The nodding part of a robot's wrist: it hangs between two cheeks and houses the last axis's drive. Datum: where tilt axis (y) and tool axis (x) cross.
- Cheeks: inner faces at y = ±104 mm.
- At y = −84: the tilt reducer's output, 140 mm across, with twelve M10 threads on a 106 mm circle, and two 8 mm pin holes on the same circle at x = ±53.
- From y = 84 to 100: a ball bearing, 150 mm outside.
- At x = 125: the tool reducer's flange, 190 mm across, with sixteen M8 screws on a 170 mm circle. Behind it come a 150 mm pilot, 15 mm long, and a 142 mm body that ends at x = 85.
- Its motor, 90 mm square, reaches back to x = −105. The plug stands 61 mm out toward +y, and its cables leave through the bearing.
- Peak torque: 3 kNm about y, 1.5 kNm about x. Payload 150 kg.
- The tilt reducer's screws can be reached only from the bearing's side.
- Dusty; low weight matters; ten a year.

Three round seats on two crossing axes, with a motor inside, call for a hollow casting. A356 keeps the wrist light, and a cored sand mould suits ten a year. Only the three seats, and the bore behind one of them, are milled, then drilled.

The tilt joint decides the wall. 3 kNm on twelve screws at 53 mm radius is 4.7 kN each. An M10 drawn to 32 kN in this alloy holds 4.8 by friction at 0.15, which is too close. Two 8 mm pins back it up. They are diamond pins, because the reducer's pilot already centres the body. The wall there keeps 20 mm under the screws' washers.

Those screws are driven through the opposite side, so the opening behind the bearing is 136 mm across, wider than the ring of washers. The motor's plug faces the same opening, and its leads go straight out.

Round the motor the box is 120 mm high inside, with 13 mm walls above and below, and closed at the back against dust.

Behind the tool reducer's seat, a bore left as cast would be 144 mm round a 142 mm body. That is 1 mm a side, and a sand core can lie further out than that. So the bore is milled to 148 mm from the seat back to x = 83, in the same setting as the seat. The body then has 3 mm a side, and the wall round it keeps 9 mm.

The part in build123d (millimetres):

```python
"""Tilt body."""

import math
from typing import NamedTuple
from build123d import *

PITCH = {3: 0.5, 4: 0.7, 5: 0.8, 6: 1, 8: 1.25, 10: 1.5, 12: 1.75, 16: 2, 20: 2.5, 22: 1.5, 24: 3, 25: 1.5, 40: 1.5, 45: 1.5, 75: 2}
CLEARANCE = {3: 3.4, 4: 4.5, 5: 5.5, 6: 6.6, 8: 9, 10: 11, 12: 13.5, 16: 17.5, 20: 22, 24: 26}
HEAD = {3: 5.5, 4: 7, 5: 8.5, 6: 10, 8: 13, 10: 16, 12: 18, 16: 24, 20: 30, 24: 36}  # ISO 4762
STOCK = 3  # on cast faces that are machined
LEAD = 1  # lead-in chamfer
PRESS = 0.04
DIAMOND_END_PLAY = 1
PILOT = 4  # depth of a carrier's pilot


def sign(way):
    return 1 if way[0] == "+" else -1


def back(way):
    return "+-"[way[0] == "+"] + way[1]


def polar(r, angle, centre=(0, 0)):
    return centre[0] + r * math.cos(math.radians(angle)), centre[1] + r * math.sin(math.radians(angle))


def ring(d, count, centre=(0, 0), phase=0.5):
    return tuple(polar(d / 2, 360 * (k + phase) / count, centre) for k in range(count))


class Holes(NamedTuple):
    """Drilled holes; tapped to "thread" deep, reamed, or with a flat floor."""
    way: str
    level: float
    points: tuple
    d: float
    depth: float
    thread: float = 0
    reamed: bool = False
    flat: bool = False


class Seat(NamedTuple):
    """A seat with a lead-in at its mouth. Inside "inner" its floor is cast clear; a fine one is finished by a boring head."""
    way: str
    mouth: float
    centre: tuple
    d: float
    depth: float
    inner: float = 0
    fine: bool = False


class Facing(NamedTuple):
    """A milled band, "width" wide, inside the outline round some circles (u, v, r)."""
    way: str
    level: float
    circles: tuple
    width: float


class Screws(NamedTuple):
    """Screws whose heads bear at "level" and whose threads start "grip" further in."""
    way: str
    level: float
    points: tuple
    size: int
    length: int
    grip: float
    standard: str = "ISO4762"

    def clear(self, sunk=0, across=0):
        mouth = self.level + sign(self.way) * sunk
        bore = [Holes(self.way, mouth, self.points, across or HEAD[self.size] + 2, sunk, flat=True)] if sunk else []
        return [*bore, Holes(self.way, mouth, self.points, CLEARANCE[self.size], sunk + self.grip + STOCK + 1 if sunk else self.grip + 1)]

    def under(self, washer):
        return self._replace(level=self.level - sign(self.way) * washer[2], grip=self.grip - washer[2])

    def in_tube(self, side, wall):
        """The screws clamp the wall of a tube that lies on the work, and are reached through the other."""
        seat = self.level - sign(self.way) * self.grip
        return [Holes(self.way, seat + sign(self.way) * level, self.points, d, wall + 8) for level, d in ((side, HEAD[self.size] + 2), (wall, CLEARANCE[self.size]))]

    def tapped(self, points=None, through=0):
        thread = math.ceil((through or self.length - self.grip) + 2 * PITCH[self.size])
        return Holes(self.way, self.level - sign(self.way) * self.grip, points or self.points, self.size, thread + math.ceil(3 * PITCH[self.size]), thread)


class Dowels(NamedTuple):
    """Dowels that stand half in a face that looks "way", and half in the piece that lies on it. A diamond pin is relieved toward its "mate", a round dowel or a pilot."""
    way: str
    level: float
    points: tuple
    d: int
    length: int
    mate: tuple = ()

    def below(self, points=None, depth=0):
        return Holes(self.way, self.level, points or self.points, self.d, depth or self.length / 2 + 3, reamed=True)

    def above(self, points=None, depth=0):
        return self.below(points, depth)._replace(way=back(self.way))

    @property
    def over_all(self):
        """A diamond pin is shut in between the floors of its two holes."""
        return 2 * self.below().depth - DIAMOND_END_PLAY if self.mate else self.length


def zero_seat(way, level, centre):
    """One of the two holes of a joint that take the calibration gauge when the axis stands at zero"""
    return Holes(way, level, (centre,), 6, 8, reamed=True)


class Reducer(NamedTuple):
    """Cycloidal reducer; its output face is z = 0 and looks up. Rings of screws are (circle, count, size)."""
    flange: float
    body: float
    carrier: float
    length: float
    flange_from: float
    flange_to: float
    case_ring: tuple
    carrier_ring: tuple
    bore: float
    lid: float
    ratio: float
    kg: tuple  # case, carrier, each bearing, seal, each disc, input gear
    name: str
    from_behind: bool = False  # it goes into its housing output first

    @property
    def groove(self):
        """The O-ring lies on the side of the flange that is in the housing's bore."""
        return CASE_GROOVE - self.flange_from if self.from_behind else -self.flange_to - CASE_GROOVE

    def case_screws(self, way, face, length):
        circle, count, size = self.case_ring
        level = face - sign(way) * (self.flange_to if self.from_behind else self.flange_from)
        return Screws(back(way) if self.from_behind else way, level, ring(circle, count), size, length, self.flange_to - self.flange_from)

    def carrier_screws(self, way, face, length, grip):
        circle, count, size = self.carrier_ring
        return Screws(way, face + sign(way) * grip, ring(circle, count), size, length, grip)


HAND = 200
REDUCER_5 = Reducer(204, 168, 140, 64, 46, 62, (186, 12, 8), (106, 12, 10), 40, 8, 57, (4.2, 4.7, 0.33, 0.02, 0.5, 0.5), "cycloidal reducer size 125, 1225 Nm, 57:1", from_behind=True)
REDUCER_6 = Reducer(190, 150, 116, 72, 32, 50, (170, 16, 8), (76, 8, 10), 30, 18, 121, (4.8, 3.5, 0.37, 0.03, 0.38, 0.2), "cycloidal reducer size 60, 600 Nm, 121:1")
CASE_GROOVE = 5  # O-ring of a pilot, behind the flange
TILT_FACE, TILT_SIDE, TILT_FRONT, TILT_BACK, FLANGE_T = -84, 100, 125, -135, 25
SUPPORT_BEARING = (120, 150, 16)
TILT_SCREWS = REDUCER_5.carrier_screws("+Y", TILT_FACE, 35, 22)
TILT_DOWELS, TILT_WASHER = Dowels("-Y", TILT_FACE, ring(REDUCER_5.carrier_ring[0], 2, phase=0), 8, 20, mate=(0, 0)), (10.5, 20, 2)  # the carrier's pilot centres the body, so both are diamond pins
NOSE_SCREWS = REDUCER_6.case_screws("+X", HAND - FLANGE_T, 35)
UNIT = {"X": Vector(1, 0, 0), "Y": Vector(0, 1, 0), "Z": Vector(0, 0, 1)}
ADD = Mode.ADD
CUT = Mode.SUBTRACT


def spot(axis, level, u=0, v=0):
    return Vector({"X": (level, u, v), "Y": (u, level, v), "Z": (u, v, level)}[axis])


def at(way, level, centre=(0, 0), turn=0):
    """A place on a face: z where the face looks, x turned from u toward v."""
    return Plane(spot(way[1], level, *centre), spot(way[1], 0, *polar(1, turn)), UNIT[way[1]] * sign(way)).location


def across(axis, level):
    return at("-Y" if axis == "Y" else "+" + axis, level)


def corners(points):
    """Each corner (u, v, radius) of a polygon as the start, middle and end of its arc, or as one point."""
    out = []
    for before, here, after in zip((points[-1], *points[:-1]), points, (*points[1:], points[0])):
        p = Vector(*here[:2])
        if len(here) < 3 or not here[2]:
            out.append((p,))
            continue
        a, b = (Vector(*before[:2]) - p).normalized(), (Vector(*after[:2]) - p).normalized()
        half = math.acos(a.dot(b)) / 2
        run = here[2] / math.tan(half)
        out.append((p + a * run, p + (a + b).normalized() * (here[2] / math.sin(half) - here[2]), p + b * run))
    return out


def wraps(circles):
    """The arcs of a band drawn anticlockwise round circles (u, v, r); a negative r is a hollow."""
    normals = [math.degrees(math.atan2(b[1] - a[1], b[0] - a[0]) - math.acos((a[2] - b[2]) / math.dist(a[:2], b[:2]))) for a, b in zip(circles, (*circles[1:], circles[0]))]
    out = []
    for (u, v, r), start, end in zip(circles, (normals[-1], *normals[:-1]), normals):
        sweep = (end - start) % 360 - 360 * (r < 0)
        out.append(tuple(Vector(*polar(r, start + sweep * share, (u, v))) for share in (0, 0.5, 1)))
    return out


def closed(arcs):
    edges = []
    for arc, following in zip(arcs, (*arcs[1:], arcs[0])):
        edges += [Edge.make_three_point_arc(*arc)] if len(arc) == 3 else []
        edges += [Edge.make_line(arc[-1], following[0])] if (arc[-1] - following[0]).length > 1e-6 else []
    return Face(Wire(edges))


def outline(points):
    return closed(corners(points))


def disc(d, centre=(0, 0)):
    return Face(Wire.make_circle(d / 2, Plane((*centre, 0))))


def band(circles, inset=0):
    return disc(2 * (circles[0][2] - inset), circles[0][:2]) if len(circles) == 1 else closed(wraps([(u, v, r - inset) for u, v, r in circles]))


def box_corners(u0, u1, v0, v1, r=0):
    return (u0, v0, r), (u1, v0, r), (u1, v1, r), (u0, v1, r)


def oblong(u0, u1, v0, v1, r=0):
    return outline(box_corners(u0, u1, v0, v1, r))


def prism(axis, sketch, start, end, mode=ADD, taper=0):
    sketches = sketch if isinstance(sketch, list) else [sketch]
    extrude([across(axis, start) * s for s in sketches], amount=abs(end - start), dir=UNIT[axis] * (1 if end > start else -1), taper=taper, mode=mode)


def turned(axis, profile, centre=(0, 0), mode=ADD, seam=0):
    """Revolves a profile of (radius, level, corner radius)."""
    revolve(at("+" + axis, 0, centre, seam) * (Plane.XZ * outline(profile)), Axis(spot(axis, 0, *centre), UNIT[axis]), mode=mode)


def rim(part, axis, end):
    """The edges round the first (0) or last (-1) face along an axis."""
    return part.faces().filter_by(Axis((0, 0, 0), UNIT[axis])).sort_by(Axis((0, 0, 0), UNIT[axis]))[end].outer_wire().edges()


def core_out(cuts):
    """Casts each seat with its machining stock left in."""
    for cut in cuts:
        if isinstance(cut, Seat):
            axis, out = cut.way[1], sign(cut.way)
            prism(axis, disc(cut.d - 2 * STOCK, cut.centre), cut.mouth + out * (STOCK + 1), cut.mouth - out * (cut.depth - STOCK), CUT)


def machine(cuts):
    """Faces, bores, drills and taps the part that is being built."""
    for cut in cuts:
        axis, out = cut.way[1], sign(cut.way)
        if isinstance(cut, Facing):
            prism(axis, band(cut.circles), cut.level, cut.level + out * (STOCK + 1), CUT)
        elif isinstance(cut, Seat):
            r, top, floor = cut.d / 2, cut.mouth, cut.mouth - out * cut.depth
            turned(axis, ((0, floor), (r, floor), (r, top - out * LEAD), (r + LEAD + 0.2, top + out * 0.2), (0, top + out * 0.2)), cut.centre, CUT)
        else:
            r, core = cut.d / 2, (cut.d - PITCH[cut.d]) / 2 if cut.thread else 0
            side = ((r, -cut.thread), (core, -cut.thread), (core, -cut.depth)) if cut.thread else ((r, -cut.depth),)
            hole = Solid.revolve(Plane.XZ * outline(((0, 0), (r, 0), *side, (0, -cut.depth))), 360, Axis.Z)
            with Locations(*[at(cut.way, cut.level, p) for p in cut.points]):
                add(hole, mode=CUT)


TILT_CUTS = [Facing("+X", TILT_FRONT, ((0, 0, 98),), 28), Seat("+X", TILT_FRONT, (0, 0), REDUCER_6.body, 18, REDUCER_6.body - 6),
             Holes("+X", TILT_FRONT, ((0, 0),), REDUCER_6.body - 2, TILT_FRONT - 83, flat=True),  # milled clear of the reducer's body, which ends at x = 85
             Facing("-Y", TILT_FACE - PILOT, ((0, 0, 82),), 20), Seat("-Y", TILT_FACE - PILOT, (0, 0), REDUCER_5.carrier, PILOT, 60),
             Facing("+Y", TILT_SIDE, ((0, 0, 90),), 20), Seat("+Y", TILT_SIDE, (0, 0), SUPPORT_BEARING[1] - PRESS, SUPPORT_BEARING[2], 134), NOSE_SCREWS.tapped(),
             TILT_DOWELS.below(), zero_seat("+Z", 95, (112, 0)), *TILT_SCREWS.under(TILT_WASHER).clear(16, TILT_WASHER[1] + 1)]


def cast_tilt_body():
    with BuildPart() as body:
        prism("X", oblong(-80, 82, -73, 73, 28), TILT_BACK, 80)
        fillet(rim(body, "X", 0), 22)
        turned("X", ((0, 40), (78, 40), (84, 88, 20), (95, 98, 4), (95, TILT_FRONT + STOCK), (0, TILT_FRONT + STOCK)), seam=45)
        turned("Y", ((0, TILT_FACE - PILOT - STOCK), (79, TILT_FACE - PILOT - STOCK), (86, 40), (86, TILT_SIDE + STOCK), (0, TILT_SIDE + STOCK)), seam=180)
        prism("X", oblong(-60, 68, -60, 60, 22), TILT_BACK + 12, 66, CUT)
        prism("X", disc(REDUCER_6.body - 2 * STOCK), 65, TILT_FRONT + 9, CUT)
        prism("Y", disc(136), -59, TILT_SIDE + 9, CUT)
        prism("Y", disc(64), -TILT_SIDE, 0, CUT)
        core_out(TILT_CUTS)
    return body.part


blank = cast_tilt_body()
cuts = TILT_CUTS

with BuildPart() as piece:
    add(blank)
    machine(cuts)

result = piece.part
```
